A powered shoe bends at the ball of the foot. Ahead of the bend, this tray holds the electronics and carries the toes. Datum in mm: sole's heel end (x), centreline (y), floor (z).
- Glued into a foam sole 300 long, on a floor at z 14 that slopes up at 14° from x 277 on, inside a rim 3.9 wide. It starts at x 220.
- It rises up to 30° about x 181, z 26, between brackets with inner faces at y ±47.
- Lid underside: z 36.
- Circuit board, 1.6 thick: underside at z 30, held by the lid's M3 screws at x 229.5, y ±36 and x 269.5, y ±20.
- Two distance sensors, 29.5 x 13 x 13.5, holes 37 apart, lie across at x 231 and 257 and look down through 34 x 13 x 1 windows.
- Wires enter at y ±28, z 23.3.
- Load: 2,200 N through the lid. 30 a year.

Posts, sensor seats, window rebates and wire holes all crowd into one small box. Powder-printed PA12 gives them in one piece, with no mould to pay for at 30 a year.

The tray must pass between brackets 94 mm apart, so its flanks are flat and 90 mm across, with 2 mm of room each side. The walls are 3 mm, thinned to 2.2 at these flanks. The side lip that surrounds the lid begins only at x 242, so nothing there can catch a bracket.

Four 7.4 mm posts take heat-set M3 inserts and carry the board at z 30. Two more posts, 6 mm thick at x 244, y ±16, support the middle of the board when the lid is trodden on. The floor is 2.5 mm and lies on the foam.

Each sensor screws to two posts over its own opening. Its window is glued into a rebate from below. Round 10 mm holes in the rear wall take the wires' grommets.

The model, in FreeCAD:

```python
"""Toe tray."""

import FreeCAD as App
import Part
from FreeCAD import Vector
from math import radians, sin, tan

SOLE_LENGTH = 300
SOLE_PLAN = [(0, 31, 30), (38, 48, 83), (121, 44, 400), (229, 55.5, 140), (287, 33, 55), (SOLE_LENGTH, 9, 14)]
RIM_WIDTH = 3.9
HEEL_FLOOR, TOE_FLOOR = 32, 14
WEDGE_X, WEDGE_ANGLE = 24, 6
WEDGE_END = WEDGE_X + (HEEL_FLOOR - TOE_FLOOR) / tan(radians(WEDGE_ANGLE))
FLOOR_LINE = [(-5, HEEL_FLOOR), (WEDGE_X, HEEL_FLOOR, 100), (WEDGE_END, TOE_FLOOR, 100), (277, TOE_FLOOR, 20), (305, 21)]
FLOOR_FILLET = 2.5
GLUE = 0.1
TRAY_INSET = RIM_WIDTH + GLUE
WALL, FLOOR = 3, 2.5
LIP_WIDTH, LIP_HEIGHT, LID_INSET = 1.4, 2.5, 1.7
TOE_START = 220
TOE_TOP = 36
TOE_FLANK = 45
FLANK_WALL = 2.2
TOE_LIP_START = 242
TOE_SCREWS = [(x, side * y) for x, y in ((229.5, 36), (269.5, 20)) for side in (-1, 1)]
POST = 7.4
WIRE_PORT = 10
TOE_PORT = (28, 23.3)
M3_INSERT = 4
M3_INSERT_LENGTH = 5
TAPPING_PILOT = 2.3
TAPPING_DEPTH = 7.3
RANGER_LENGTH = 29.5
LENS_WIDTH = 8.4
LENS_HEIGHT = 7.2
RANGER_HOLES = 37
RANGER_LIFT = 1.5
RANGERS = [(48, -26.5, 31.5, 180), (231, 0, TOE_FLOOR, -90), (257, 0, TOE_FLOOR, -90)]  # one looks down from the heel, two from the toe
WINDOW = (34, 13, 1)
BOARD_Z = 30
BOARD_START = 224
BOARD_INSET = 9.5
BOARD_PLAY = 0.3
BOARD_PROPS = [(244, -16), (244, 16)]
PROP_D = 6
RANGER_SEATS = [App.Placement(Vector(x, y, z), App.Rotation(Vector(0, 0, 1), turn)) for x, y, z, turn in RANGERS]
ACROSS = 70


def profile(corners):
    """The face inside a list of corners."""
    bends = []
    for i, (x, y, *r) in enumerate(corners):
        corner = Vector(x, y, 0)
        if not r:
            bends.append((corner, None, corner))
            continue
        before = (Vector(*corners[i - 1][:2], 0) - corner).normalize()
        after = (Vector(*corners[(i + 1) % len(corners)][:2], 0) - corner).normalize()
        half = before.getAngle(after) / 2
        reach = r[0] / tan(half)
        middle = corner + (before + after).normalize() * (r[0] / sin(half) - r[0])
        bends.append((corner + before * reach, middle, corner + after * reach))
    edges = []
    for i, (start, middle, end) in enumerate(bends):
        edges.append(Part.LineSegment(bends[i - 1][2], start).toShape())
        if middle is not None:
            edges.append(Part.Arc(start, middle, end).toShape())
    return Part.Face(Part.Wire(edges))


def above(line):
    """All that lies over a line of the side view."""
    face = profile([*line, (line[-1][0], 200), (line[0][0], 200)])
    face = face.rotated(Vector(0, 0, 0), Vector(1, 0, 0), 90).translated(Vector(0, -ACROSS, 0))
    return face.extrude(Vector(0, 2 * ACROSS, 0))


def plan(inset=0.0, start=-5, end=305, z=0):
    """The sole's outline, so far inside its edge, between two x."""
    face = profile([*SOLE_PLAN, *((x, -y, r) for x, y, r in reversed(SOLE_PLAN))])
    if inset:
        face = face.makeOffset2D(-inset)
    strip = Part.makePlane(end - start, 2 * ACROSS, Vector(start, -ACROSS, 0))
    return face.common(strip).Faces[0].translated(Vector(0, 0, z))


def footbed(inset, lift=0.0):
    """The room over the sole's floor, with its rounded edge."""
    room = plan(inset).extrude(Vector(0, 0, 100))
    room = room.common(above([(x, z + lift, *r) for x, z, *r in FLOOR_LINE]))
    floors = [f for f in room.Faces if f.BoundBox.ZMax < 50]
    rim = [e for f in floors for e in f.Edges if sum(e.isSame(o) for g in floors for o in g.Edges) == 1]
    return room.makeFillet(FLOOR_FILLET, rim)


def toe_plan(inset, start, z=0):
    """An outline at the toe, so far inside the sole's edge. Its flanks are flat, like the lid's, where they rise between the brackets."""
    flank = TOE_FLANK + TRAY_INSET + LID_INSET - inset
    strip = Part.makePlane(2 * SOLE_LENGTH, 2 * flank, Vector(-SOLE_LENGTH, -flank, 0))
    return plan(inset, start).common(strip).Faces[0].translated(Vector(0, 0, z))


def ranger_seat(tray, seats):
    """The tray with posts, lens opening and window rebate of each ranger."""
    top = RANGER_LIFT + LENS_HEIGHT
    holes = [-RANGER_HOLES / 2, RANGER_HOLES / 2]
    posts = [Part.makeCylinder(3.3, top - FLOOR / 2, Vector(x, 0, FLOOR / 2)) for x in holes]
    cuts = [Part.makeCylinder(TAPPING_PILOT / 2, TAPPING_DEPTH, Vector(x, 0, top - TAPPING_DEPTH)) for x in holes]
    length, width = RANGER_LENGTH + 0.6, LENS_WIDTH + 0.6
    cuts.append(Part.makeBox(length, width, top, Vector(-length / 2, -width / 2, 0)))
    length, width = WINDOW[0] + 0.6, WINDOW[1] + 0.6
    cuts.append(Part.makeBox(length, width, top, Vector(-length / 2, -width / 2, WINDOW[2] + GLUE - top)))
    for seat in seats:
        tray = tray.fuse([s.transformed(seat.toMatrix()) for s in posts])
        for s in cuts:
            tray = tray.cut(s.transformed(seat.toMatrix()))
    return tray


room = toe_plan(TRAY_INSET + WALL, TOE_START + WALL).extrude(Vector(0, 0, 100))
flank = TOE_FLANK - FLANK_WALL
room = room.common(Part.makeBox(2 * SOLE_LENGTH, 2 * flank, 100, Vector(-SOLE_LENGTH, -flank, 0)))
# a block in each rear corner and a lug at the tip place the board
for _, y in TOE_SCREWS[:2]:
    room = room.cut(Part.makeBox(TOE_SCREWS[0][0] - TOE_START + 2, abs(y), 200, Vector(TOE_START, min(y, 2 * y), -100)))
room = room.cut(Part.makeBox(2 * (BOARD_INSET + 2), 4, 200, Vector(SOLE_LENGTH - BOARD_INSET - 2, -2, -100)))
room = room.common(above([(x, z + FLOOR, *r) for x, z, *r in FLOOR_LINE]))

tray = footbed(TRAY_INSET)
tray = tray.common(Part.makeBox(100, 2 * TOE_FLANK, TOE_TOP + LIP_HEIGHT, Vector(TOE_START, -TOE_FLANK, 0)))
tray = tray.cut(room)
tray = tray.cut(toe_plan(TRAY_INSET + LIP_WIDTH, TOE_START + LIP_WIDTH, TOE_TOP).extrude(Vector(0, 0, 5)))
tray = tray.cut(plan(0, TOE_START + LIP_WIDTH, TOE_LIP_START, TOE_TOP).extrude(Vector(0, 0, 5)))
tray = tray.cut(toe_plan(BOARD_INSET - BOARD_PLAY, BOARD_START - BOARD_PLAY, BOARD_Z).extrude(Vector(0, 0, 10)))
# the lid's four screws clamp the board on its posts
height = BOARD_Z - TOE_FLOOR - FLOOR / 2
insert_depth = M3_INSERT_LENGTH + 1.5
for x, y in TOE_SCREWS:
    tray = tray.fuse(Part.makeCylinder(POST / 2, height, Vector(x, y, BOARD_Z - height)))
    tray = tray.cut(Part.makeCylinder(M3_INSERT / 2, insert_depth, Vector(x, y, BOARD_Z - insert_depth)))
for x, y in BOARD_PROPS:
    tray = tray.fuse(Part.makeCylinder(PROP_D / 2, height, Vector(x, y, BOARD_Z - height)))
for side in (-1, 1):
    tray = tray.cut(Part.makeCylinder(WIRE_PORT / 2, WALL, Vector(TOE_START, side * TOE_PORT[0], TOE_PORT[1]), Vector(1, 0, 0)))
tray = ranger_seat(tray, RANGER_SEATS[1:])

result = tray.removeSplitter()
Part.show(result)
```
